This lid closes a small servo's gear room, carries the upper end of its shaft and mounts it in a bracket. x runs from the shaft axis along the body, z up from the seam.
- Body: 40 × 20 mm, centred at x = 10. Its 1 mm lip enters the lid, 1.15 mm inside.
- Four 2 mm thread-forming screws, ±17.9 and ±7.9 mm from the body's centre, reach z = 6.9.
- Shaft bearing, 10 × 3 mm: underside z = 8, 0.2 mm end play, 155 N sideways. 6 mm shaft through the roof; horn above z = 13.8.
- Bush, 4 × 1.65 mm: x = 10.4, from z = 7.85, 85 N.
- Pins, 1.5 mm, to z = 9.6: x = 10.4, and 19.4 with a gear stop at z = 8.15 and about 30 N sideways.
- Gears: 16.6 mm across at x = 0, to z = 5.3; 14.1 mm at 10.4, to 7.75; 14.8 mm at 19.4, to 1.5, with a hub of 9.6 mm to 5.35 and a pinion of 5.5 mm to 8.
- Bracket face: z = 0. Grommets on 49 × 10 mm, seats 4.5 mm, open endward through 2.5 mm slots.
- Label, 10.2 × 15.4 mm: sunk in the roof, centred at x = 17.7.
- 100,000 a year.

Bearing seat, bush seat, pin socket and mounting tabs must keep their places to each other, so they are one moulding. PA6-GF30 is stiff enough for the seats: the bearing presses with only 155 / (10 × 3) = 5 MPa. The bush presses harder, on the 1.35 mm clear of the chamfers: 85 / (4 × 1.35) = 16 MPa. The pin at x = 19.4 presses hardest, on 1 mm clear of the chamfers: 30 / (1.5 × 1) = 20 MPa, against a strength of about 100 MPa when moist.

The roof rises in steps over the gears and the shaft instead of being one thick block, and the gear room follows it inside with walls of about 1.1 mm. The bearing seat is 10.02 mm, a push fit, and ends 3.2 mm up, which gives the end play. Above it the bore is relieved, so the roof touches only the outer ring. The bush seat is 3.96 mm, a press fit, in a boss of 6.4 mm.

The tabs are 2.5 mm thick with a rib along the middle, and their underside lies in the seam, where the mould parts. The 1.7 mm pilot holes run 0.5 mm past the screw points.

CAD program (build123d, mm):

```python
"""Top case.

X runs from the middle of the body, with the shaft axis at X = -10; Z runs up from the servo's underside, with the seam at Z = 25.6.
"""

import math
from typing import NamedTuple
from build123d import *

LENGTH, WIDTH, HEIGHT = 40, 20, 38.5  # the standard servo bay
CORNER_R = 1
DRAFT = 0.5
WALL = 1.1
UPPER_SEAM = 25.6
SHOULDER, PLATE_TOP, PLATE_INSET = 33.2, 33.8, 0.45
EDGE_R = 0.25
INSIDE_R = 0.3
PLATFORM_R, PLATFORM_W, PLATFORM_END, PLATFORM_TOP = 9.8, 18.1, 13.9, 36
PLATFORM_DRAFT, PLATFORM_BLEND = 2, 4
PAD_START, PAD_TOP, NUB_X, NUB_R = 1.5, 36.4, 0.8, 1.9
RECESS_X, RECESS_L, RECESS_W, RECESS_DEPTH = 7.7, 10.8, 16, 0.25
BULGE_X, BULGE_R, BULGE_TOP = 11.2, 5.5, 35.6
BOSS_D, BOSS_TOP, CROWN_D = 13.1, 37.5, 10.7
SHAFT_HOLE = 6.3
TAB_L, TAB_W, TAB_T, TAB_R = 7, 18.4, 2.5, 1.8
MOUNT_PITCH_X, MOUNT_PITCH_Y, MOUNT_HOLE, MOUNT_SLOT = 49, 10, 4.5, 2.5
RIB_W, RIB_H = 1, 1.5
GATE_W, GATE_H, GATE_PROUD = 4, 0.8, 0.2  # the stub of the gate, on the tab nearer the shaft
SCREW_L = 32
SCREW_X, SCREW_Y, SCREW_SEAT = 17.9, 7.9, 0.5
SCREW_CLEAR, SCREW_PILOT, SCREW_BOSS_R = 2.2, 1.7, 2.05
TIP_ROOM = 0.5  # beyond the point of a screw


class Teeth(NamedTuple):
    """An involute toothing."""
    module: float
    count: int
    shift: float
    thinning: float  # taken off each tooth for backlash
    pressure: float = 20

    @property
    def pitch_r(self):
        return self.module * self.count / 2

    @property
    def tip_r(self):
        return self.pitch_r + self.module * (1 + self.shift)

    @property
    def root_r(self):
        return self.pitch_r - self.module * (1.25 - self.shift)


FINE_PINION, WHEEL_1 = Teeth(0.3, 12, 0.4, 0.015), Teeth(0.3, 48, -0.4, 0.045)
PINION_3, OUTPUT_WHEEL = Teeth(0.4, 12, 0.3, 0.035), Teeth(0.4, 40, -0.3, 0.015)
OUTPUT_X = -10
CENTRE_X = OUTPUT_X + OUTPUT_WHEEL.pitch_r + PINION_3.pitch_r
FAR_X = CENTRE_X + WHEEL_1.pitch_r + FINE_PINION.pitch_r
END_PLAY, GREASE_GAP = 0.2, 0.05  # of each stack between the two mouldings; under each gear on a pin
WHEEL_3_Z, WHEEL_3_W = 31.35, 2
PINION_2_TOP = 33.6
BREAK = 0.1
PIN_D = 1.5
PUSH_FIT = 0.02  # play of the far pin and the standing bearing rings in the mouldings
PIN_TOP = 35.2
BUSH_D, BUSH_L, BUSH_PRESS, BUSH_PROUD, BUSH_BOSS_D = 4, 1.65, 0.04, 0.1, 6.4  # the raised crests of a straight knurl take up the moulding's scatter
UPPER_BEARING, UPPER_BEARING_Z = (6, 10, 3), 33.6  # MR106ZZ, 218 N static for 155 N at most
PIN_BOSS_D = 4
UP = (Align.CENTER, Align.CENTER, Align.MIN)
SCREWS = [(x, y) for x in (-SCREW_X, SCREW_X) for y in (-SCREW_Y, SCREW_Y)]
CEILING, UPPER_CEILING = PLATE_TOP - WALL, PLATFORM_TOP - WALL
TOP_BUSH_Z = WHEEL_3_Z + WHEEL_3_W + END_PLAY - 2 * GREASE_GAP
PILOT_TOP = SCREW_SEAT + SCREW_L + TIP_ROOM
SOCKET_R, BUSH_SEAT_R = (PIN_D + PUSH_FIT) / 2, (BUSH_D - BUSH_PRESS) / 2


def level(z):
    return Plane.XY.offset(z)


def case_plan(z, inset):
    """The outline of the case, set in all round."""
    with BuildSketch(level(z)) as plan:
        RectangleRounded(LENGTH - 2 * inset, WIDTH - 2 * inset, max(CORNER_R - inset, 0.6))
    return plan.sketch


def room_plan(z, inset, boss_r):
    """The room inside the walls, between the four screw bosses."""
    with BuildSketch(level(z)) as plan:
        Rectangle(LENGTH - 2 * inset, WIDTH - 2 * inset)
        with Locations(*[(x + math.copysign(boss_r, x), y + math.copysign(boss_r, y)) for x, y in SCREWS]):
            RectangleRounded(4 * boss_r, 4 * boss_r, boss_r, mode=Mode.SUBTRACT)
        fillet([v for v in plan.vertices() if min(LENGTH / 2 - abs(v.X), WIDTH / 2 - abs(v.Y)) < inset + 0.01], 2 * INSIDE_R)
    return plan.sketch


def platform_plan(z, inset):
    """The raised gear cover: round about the shaft, then a strip."""
    with BuildSketch(level(z)) as plan:
        with Locations((OUTPUT_X, 0)):
            Circle(PLATFORM_R - inset)
            Rectangle(PLATFORM_END - OUTPUT_X - inset, PLATFORM_W - 2 * inset, align=(Align.MIN, Align.CENTER))
        fillet([v for v in plan.vertices() if OUTPUT_X + 1 < v.X < 0], PLATFORM_BLEND + inset)
        fillet(plan.vertices().group_by(Axis.X)[-1], 0.6)
    return plan.sketch


def disc(x, y, z, d):
    with BuildSketch(level(z)) as plan:
        with Locations((x, y)):
            Circle(d / 2)
    return plan.sketch


def patch(x, y, z, length, width):
    with BuildSketch(level(z)) as plan:
        with Locations((x, y)):
            Rectangle(length, width)
    return plan.sketch


def drafted(plan, height, angle=DRAFT):
    """A plan drawn up, or down for a negative height, narrowing as it goes."""
    pull = (0, 0, math.copysign(1, height))
    with BuildPart() as prism:
        extrude(plan, abs(height), dir=pull)
        draft([f for f in prism.faces() if abs(f.normal_at().Z) < 0.5], Plane(plan.faces()[0].center(), z_dir=pull), angle)
    return prism.part


def tier(plan, height, angle):
    """A drafted step of the top case with its upper edge rounded."""
    with BuildPart() as step:
        add(drafted(plan, height, angle))
        fillet(step.faces().sort_by(Axis.Z)[-1].edges(), EDGE_R)
    return step.part


def hollow(plan, height, angle=DRAFT):
    """A drafted room with the edges of its ceiling rounded."""
    with BuildPart() as room:
        add(drafted(plan, height, angle))
        fillet(room.faces().sort_by(Axis.Z)[-1 if height > 0 else 0].edges(), INSIDE_R)
    return room.part


def label_pad(base):
    with BuildSketch(level(base)) as plan:
        with Locations((PAD_START, 0)):
            Rectangle(PLATFORM_END - PAD_START, PLATFORM_W, align=(Align.MIN, Align.CENTER))
        fillet(plan.vertices(), 0.6)
        with Locations((NUB_X, 0)):
            Circle(NUB_R)
            Rectangle(NUB_R, 2 * NUB_R, align=(Align.MIN, Align.CENTER))
    return tier(plan.sketch, PAD_TOP - base, PLATFORM_DRAFT)


def mounting_tabs():
    """Both tabs, with their open grommet holes and ribs."""
    with BuildPart() as tabs:
        with BuildSketch(level(UPPER_SEAM), mode=Mode.PRIVATE) as plan:
            RectangleRounded(LENGTH + 2 * TAB_L, TAB_W, TAB_R)
        add(tier(plan.sketch, TAB_T, 1))
        with BuildSketch(level(UPPER_SEAM)):
            with GridLocations(MOUNT_PITCH_X, MOUNT_PITCH_Y, 2, 2):
                Circle(MOUNT_HOLE / 2)
            with GridLocations(MOUNT_PITCH_X + MOUNT_HOLE, MOUNT_PITCH_Y, 2, 2):
                Rectangle(MOUNT_HOLE, MOUNT_SLOT)
        extrude(amount=TAB_T, mode=Mode.SUBTRACT)
        top, root, tip = UPPER_SEAM + TAB_T, LENGTH / 2 - 0.1, LENGTH / 2 + TAB_L - 0.3
        with BuildSketch(Plane.XZ):
            Polygon((-tip, top), (tip, top), (root, top + RIB_H), (-root, top + RIB_H), align=None)
        extrude(amount=RIB_W / 2, both=True)
        add(drafted(patch(-LENGTH / 2 - TAB_L, 0, UPPER_SEAM, 2 * GATE_PROUD, GATE_W), GATE_H, PLATFORM_DRAFT))
    return tabs.part


base, bearing_d = SHOULDER - 0.5, UPPER_BEARING[1] + PUSH_FIT
bearing_top = UPPER_BEARING_Z + UPPER_BEARING[2] + END_PLAY
with BuildPart() as case:
    add(tier(case_plan(UPPER_SEAM, 0), SHOULDER - UPPER_SEAM, DRAFT))
    add(tier(case_plan(base, PLATE_INSET), PLATE_TOP - base, DRAFT))
    add(tier(platform_plan(base, 0), PLATFORM_TOP - base, PLATFORM_DRAFT))
    add(label_pad(base))
    add(tier(disc(BULGE_X, 0, base, 2 * BULGE_R), BULGE_TOP - base, PLATFORM_DRAFT))
    add(tier(disc(OUTPUT_X, 0, PLATFORM_TOP, BOSS_D), BOSS_TOP - PLATFORM_TOP, PLATFORM_DRAFT))
    add(tier(disc(OUTPUT_X, 0, BOSS_TOP, CROWN_D), HEIGHT - BOSS_TOP, PLATFORM_DRAFT))
    add(mounting_tabs())
    with BuildSketch(level(PAD_TOP)):
        with Locations((RECESS_X, 0)):
            RectangleRounded(RECESS_L, RECESS_W, 0.2)
    extrude(amount=-RECESS_DEPTH, mode=Mode.SUBTRACT)
    # gear room
    add(hollow(room_plan(UPPER_SEAM, WALL, SCREW_BOSS_R), CEILING - UPPER_SEAM), mode=Mode.SUBTRACT)
    add(hollow(platform_plan(CEILING, WALL + 0.1), UPPER_CEILING - CEILING, PLATFORM_DRAFT), mode=Mode.SUBTRACT)
    add(hollow(disc(BULGE_X, 0, CEILING, 2 * (BULGE_R - WALL)), BULGE_TOP - WALL - CEILING, PLATFORM_DRAFT), mode=Mode.SUBTRACT)
    # seat of the upper bearing, with a relief over its inner ring
    add(drafted(disc(OUTPUT_X, 0, UPPER_BEARING_Z, bearing_d + 2 * WALL), UPPER_CEILING - UPPER_BEARING_Z, -PLATFORM_DRAFT))
    with Locations((OUTPUT_X, 0, UPPER_BEARING_Z)):
        Cylinder(bearing_d / 2, bearing_top - UPPER_BEARING_Z, align=UP, mode=Mode.SUBTRACT)
        Cone(bearing_d / 2 + 0.3, bearing_d / 2, 0.3, align=UP, mode=Mode.SUBTRACT)
        Cylinder(bearing_d / 2 - 0.7, HEIGHT - WALL - UPPER_BEARING_Z, align=UP, mode=Mode.SUBTRACT)
        Cylinder(SHAFT_HOLE / 2, HEIGHT, align=UP, mode=Mode.SUBTRACT)
    # seat of the top bush, with room for the centre pin's end
    mouth = TOP_BUSH_Z + BUSH_PROUD
    add(drafted(disc(CENTRE_X, 0, mouth, BUSH_BOSS_D), UPPER_CEILING - mouth, -PLATFORM_DRAFT))
    with Locations((CENTRE_X, 0, mouth)):
        Cylinder(BUSH_SEAT_R, BUSH_L - BUSH_PROUD, align=UP, mode=Mode.SUBTRACT)
        Cone(BUSH_SEAT_R + BREAK, BUSH_SEAT_R, BREAK, align=UP, mode=Mode.SUBTRACT)
        Cylinder(SOCKET_R + BREAK, PIN_TOP + END_PLAY - mouth, align=UP, mode=Mode.SUBTRACT)
    # socket of the far pin
    mouth = PINION_2_TOP + END_PLAY - GREASE_GAP
    add(drafted(disc(FAR_X, 0, mouth, PIN_BOSS_D), UPPER_CEILING - mouth, -PLATFORM_DRAFT))
    with Locations((FAR_X, 0, mouth)):
        Cylinder(SOCKET_R, PIN_TOP + END_PLAY - mouth, align=UP, mode=Mode.SUBTRACT)
        Cone(SOCKET_R + 0.2, SOCKET_R, 0.3, align=UP, mode=Mode.SUBTRACT)
    # pilot holes of the case screws
    with Locations(*[(x, y, UPPER_SEAM) for x, y in SCREWS]):
        Cylinder(SCREW_PILOT / 2, PILOT_TOP - UPPER_SEAM, align=UP, mode=Mode.SUBTRACT)
        Cone(SCREW_CLEAR / 2, SCREW_PILOT / 2, 0.5, align=UP, mode=Mode.SUBTRACT)

result = case.part
```
